We need the mounting foot for a 2.4 kg control transformer, 30,000 a year. It carries a laminated steel core and fixes it to a cabinet panel.

Datum: the centre of the core's underside. The core stands on the foot with a footprint of 39 mm in x and 95.25 mm in y, and has to be joined permanently at its two y ends. Nothing may stand below the foot's underside, which lies flat on the panel.

The panel has four holes for M4 or No. 10 screws at x = ±36.5, y = ±40 mm, with some scatter in x. The screws are driven from above. One of them also clamps the earth lug, so the foot must conduct to the core. The loads are the unit's weight on an upright panel, handling, and what the installer does at the terminals, which sit at x = ±40 mm, 72 mm above the datum: a 50 N pull on a wire, along x or away from the panel, and a 100 N push of the screwdriver toward it. The cabinet sees condensation.

The weight is only 24 N; the worst load is a wire pulled along x, 74 mm above the panel, with the weight acting the same way at 40 mm or less: 50 x 74 + 24 x 40 = 4660 N mm. Tipping about the core's far edge, 56 mm from the screws, that puts 83 N on two screws, or 42 N on each. Over the 17 mm from core to screw it bends a strip 20 mm wide to 42 x 17 / (20 x 1.5² / 6) = 95 MPa, and DC01 yields at 140 MPa or more. The other pull and the screwdriver's push tip the unit less. So a flat 1.5 mm plate of DC01 is enough, pierced and blanked in a progressive die. It is welded to the core and dipped black afterwards against damp. A toothed washer at the earth screw cuts through the coat.

The plate is 87.5 x 97 mm. At both y ends a notch 40 mm wide brings its edge back flush with the core's end. The weld lies across that flush joint, and a bead up to 0.8 mm proud stays inside the plate's outline.

The panel slots are 5.5 mm wide for a No. 10 screw and 9.6 mm long in x to take up the scatter. They sit at ±36.6 and ±40.1 mm. Four more short slots lie at y = ±33 mm, leaving a 1.6 mm web, and two long ones run between them. Corners are rounded 0.8 mm.

The part in CadQuery (millimetres):

```python
"""Base. The origin is the centre of its underside, 1.5 mm below the core's underside; z points to the core."""

import cadquery as cq

CORE_W = 95.25
BASE_X, BASE_Y, BASE_T, BASE_R = 87.5, 97, 1.5, 0.8
NOTCH_W, NOTCH_RUN = 40, 1.5
SLOT_W, SLOT_L, SLOT_X, SLOT_YS = 5.5, 9.6, 36.6, (40.1, 33)
LONG_SLOT_L, LONG_SLOT_R = 51, 2


def base_corners():
    """The base's outline, notched back to the core's ends for the welds."""
    quarter = [(BASE_X / 2, BASE_Y / 2), (NOTCH_W / 2 + NOTCH_RUN, BASE_Y / 2), (NOTCH_W / 2, CORE_W / 2)]
    half = quarter + [(-x, y) for x, y in reversed(quarter)]
    return half + [(-x, -y) for x, y in half]


base = cq.Workplane("XY").polyline(base_corners()).close().extrude(BASE_T).edges("|Z").fillet(BASE_R)

for y in SLOT_YS:
    slots = cq.Workplane("XY").rarray(2 * SLOT_X, 2 * y, 2, 2).slot2D(SLOT_L, SLOT_W).extrude(BASE_T)
    base = base.cut(slots)

long_slots = (
    cq.Workplane("XY")
    .pushPoints([(-SLOT_X, 0), (SLOT_X, 0)])
    .rect(SLOT_W, LONG_SLOT_L)
    .extrude(BASE_T)
    .edges("|Z")
    .fillet(LONG_SLOT_R)
)

result = base.cut(long_slots)
```
